Two beaters of a mixer must come off as one unit for washing, and this plate holds them together. Their 5 mm stainless shafts stand 34 mm apart, turn at up to 500 rpm and hang in the plate by beads 7 mm across, while the spindles above, not the plate, must guide them; a fixed 5 mm stem, to be brazed in, stands midway between them but 2 mm nearer the motor. The spindles end 5 mm above the plate's upper face, the unit is wetted by food and dishwater, and 60,000 a year are needed.

Since the spindles guide the shafts, the plate must leave them free. Its two holes are 5.5 mm, 0.25 mm clear all round, which also takes up small errors of the brazed frame when the unit is pushed home. Each hole is countersunk to 6 mm on top, under the bead.

Stainless shafts turning in a stainless plate could gall, so the plate is nickel silver. It resists food and washing, and takes silver brazing well for the stem in its 5.1 mm hole.

The outline is a plain slot shape, 50.5 by 16.5 mm, which leaves 5.5 mm of metal round each shaft's hole and no corners to catch food. At 2 mm thick it needs no bends or ribs.

A compound die blanks and pierces it in one stroke. The shafts' holes are then drilled out, because a pierced edge would be rough to run against.

The part in CadQuery (millimetres):

```python
"""Tie plate."""

import cadquery as cq

SPINDLE_X = -16
SPINDLE_Y = 17
TIE_T = 2
TIE_W = 16.5
STEM_X = -14
STEM_D = 5
TIE_HOLE = 5.5

plate = (
    cq.Workplane("XY")
    .slot2D(2 * SPINDLE_Y + TIE_W, TIE_W, angle=90)
    .moveTo(STEM_X - SPINDLE_X, 0)
    .circle(STEM_D / 2 + 0.05)
    .extrude(TIE_T)
)

# clearance holes: the spindles guide the shafts
plate = (
    plate.faces(">Z")
    .workplane(origin=(0, 0, TIE_T))
    .pushPoints([(0, side * SPINDLE_Y) for side in (-1, 1)])
    .cskHole(TIE_HOLE, TIE_HOLE + 0.5, 90)
)

result = plate
```
